Cross wall between the electronics and the water tanks of a floor-cleaning robot; 200 a year, some splashing. Datum: floor centre, x left, y aft, z up. Rear face at y 0.
- Shelf top z 330: M5 at x ±60, ±250, y −17. A 34 mm hose drops through at (98, −27).
- Console underside z 610: M3 at x −190, −100, 94, 204, y −24.
- Top deck underside z 607: M5 at (±244, 24).
- Fan, 1.1 kg: inlet at x −160, z 520, M5 on a 144 circle at 45°.
- M4 threads: lid hinges x ±138, ±162, z 592; console support ±246, z 556, 582; sockets ±294, z 402, 446; speaker ±36, z 466; aerial 155, 245, z 520.
- M4 nose screws pass at ±298, z 356, 492.
- Float switches, 26 wide: (−250, 518), (196, 378). Cable: (−294, 470).
- A 250 N blow lands on the console support 111 ahead.

Almost everything here bolts to one flat face, so I cut it from 3 mm aluminium 5052 sheet and bend the rest out of the same blank. A 28 mm foot turns forward onto the shelf and a 30 mm flange turns forward under the console. Two 32 mm tabs turn aft under the top deck, with a 6 mm gap beside the flange so that the opposite bends don't fight.

The blow tips the wall with 250 × 0.111 = 28 N m. Shelf and deck are 277 mm apart, so they hold it with about 100 N each.

The tanks close off the back, where no spanner reaches, so the M4 and M5 threads are clinched nuts. The four M3 threads are tapped straight into the flange. The foot is notched for the hose. Four rounded windows open the wall, clear of every fixing. Powder coat covers it against splashes.

The model, in build123d:

```python
"""Bulkhead."""

import math
from build123d import *

TOP = 616
SKIN = 3
SHELL_SCREWS = ((298, 356), (298, 492))
PLUG_AT = (294, 424)
PLUG_PITCH = 44
LID_Z = TOP - SKIN
LID_AXIS = (4, 612)
LID_HINGE_X = 150
DECK_T = 6
DECK_SCREWS = ((-244, 24), (244, 24), (-20, 326), (20, 326))
CONSOLE_Z = 610
CONSOLE_SCREWS = ((-190, -24), (-100, -24), (94, -24), (204, -24), (-112, -131), (112, -131))
BEARER_SCREWS = ((246, 556), (246, 582))
TOWER_CABLE_HOLE = (-294, 470)
SHEET = 3
SHELF_Z = 327
SHELF = SHELF_Z + SHEET
CLINCH = {4: (5.4, 7.9), 5: (6.4, 8.7)}  # hole and body of a self-clinching nut
BULKHEAD_SCREWS = ((-250, -17), (-60, -17), (60, -17), (250, -17))
FRAME_TOP = LID_Z - DECK_T
FAN_AT, FAN_PCD = (-160, 520), 144
EXHAUST_AT, EXHAUST_D = (98, -27), 34
LEVEL_SWITCHES = ((-250, 518), (196, 378))  # x and z of the tanks' float switches
SPEAKER_AT, AERIAL_AT = (0, 466), (200, 520)
CUT = Mode.SUBTRACT
SIDES = (-1, 1)
UP = (0, 0, 1)
DOWN = (0, 0, -1)


def rod(at, way, d, length):
    return Solid.make_cylinder(d / 2, length, Plane(at, z_dir=way))


def outline(corners):
    """A face through corners (x, y) or (x, y, radius)."""
    face = Face(Wire.make_polygon([corner[:2] for corner in corners]))
    for x, y, radius in (corner for corner in corners if len(corner) == 3):
        face = face.fillet_2d(radius, [min(face.vertices(), key=lambda v: math.hypot(v.X - x, v.Y - y))])
    return face


def whole(half):
    """The corners of an outline that is symmetric about x = 0."""
    return [*half, *((-x, *rest) for x, *rest in reversed(half))]


def polar(d, count, start=45):
    return [(d / 2 * math.cos(a), d / 2 * math.sin(a)) for a in (math.radians(start + 360 * k / count) for k in range(count))]


def circles(centres, d, mode=CUT):
    with Locations(*centres):
        Circle(d / 2, mode=mode)


def windows(centres, width, height, radius):
    with Locations(*centres):
        RectangleRounded(width, height, radius, mode=CUT)


def folded(path, t, radius=None):
    """The section of a bent sheet that lies left of the path."""
    ways = [(Vector(b[:2]) - Vector(a[:2])).normalized() for a, b in zip(path, path[1:])]
    near, far = [], []
    for point, a, b in zip(path, ways[:1] + ways, ways + ways[-1:]):
        across = Vector(point[:2]) + Vector(UP).cross(a + b) * (t / (1 + a.dot(b)))
        r, turn = point[2] if len(point) == 3 else radius or t, a.cross(b).Z
        near.append((*point[:2], r + t * (turn > 0)) if turn else point[:2])
        far.append((across.X, across.Y, r + t * (turn < 0)) if turn else (across.X, across.Y))
    return outline(near + far[::-1])


def lugs(at, pitch):
    return [(at[0] + side * pitch / 2, at[1]) for side in SIDES]


def fan_studs():
    return [(FAN_AT[0] + x, FAN_AT[1] + z) for x, z in polar(FAN_PCD, 4)]


def plug_screws():
    return whole([(PLUG_AT[0], PLUG_AT[1] + way * PLUG_PITCH / 2) for way in SIDES])


def panel_screws():
    return lugs(SPEAKER_AT, 72) + lugs(AERIAL_AT, 90) + plug_screws()


def lid_hinge_screws():
    return [hole for side in SIDES for hole in lugs((side * LID_HINGE_X, LID_AXIS[1] - 20), 24)]


with BuildPart() as wall:
    with BuildSketch(Plane.XZ):
        add(outline(whole(((280, SHELF + 12), (308, SHELF + 12, 4), (308, 520, 30), (276, FRAME_TOP - 12, 10)))))
        circles([FAN_AT], 44)
        circles(LEVEL_SWITCHES, 30)
        circles([TOWER_CABLE_HOLE], 12)
        windows([(-170, 392), (40, 392)], 180, 72, 16)
        windows([(200, 452)], 130, 80, 16)
        windows([(60, 556)], 130, 40, 16)
        circles(whole(SHELL_SCREWS), 4.5)
        circles(fan_studs(), CLINCH[5][0])
        circles(lid_hinge_screws() + panel_screws() + whole(BEARER_SCREWS), CLINCH[4][0])
    extrude(amount=SHEET)
    with BuildSketch(Plane.YZ):
        add(folded(((-28, SHELF), (0, SHELF), (0, SHELF + 13)), SHEET))
    extrude(amount=280, both=True)
    with BuildSketch(Plane.YZ):
        add(folded(((0, FRAME_TOP - 12), (0, CONSOLE_Z), (-30, CONSOLE_Z)), SHEET))
    extrude(amount=222, both=True)
    for side in SIDES:
        with BuildSketch(Plane.YZ.offset(side * DECK_SCREWS[1][0])):
            add(folded(((34, FRAME_TOP), (-SHEET, FRAME_TOP), (-SHEET, FRAME_TOP - 12)), SHEET))
        extrude(amount=16, both=True)
    add([rod((x, y, SHELF), UP, 5.5, SHEET) for x, y in BULKHEAD_SCREWS] + [rod((x, y, CONSOLE_Z), DOWN, 3, SHEET) for x, y in CONSOLE_SCREWS[:4]]
        + [rod((x, y, FRAME_TOP), DOWN, CLINCH[5][0], SHEET) for x, y in DECK_SCREWS[:2]], mode=CUT)
    with BuildSketch(Plane.XY.offset(SHELF)):
        with Locations((EXHAUST_AT[0], -37)):
            RectangleRounded(EXHAUST_D + 8, 60, 12)
    extrude(amount=SHEET, mode=CUT)

result = wall.part
```
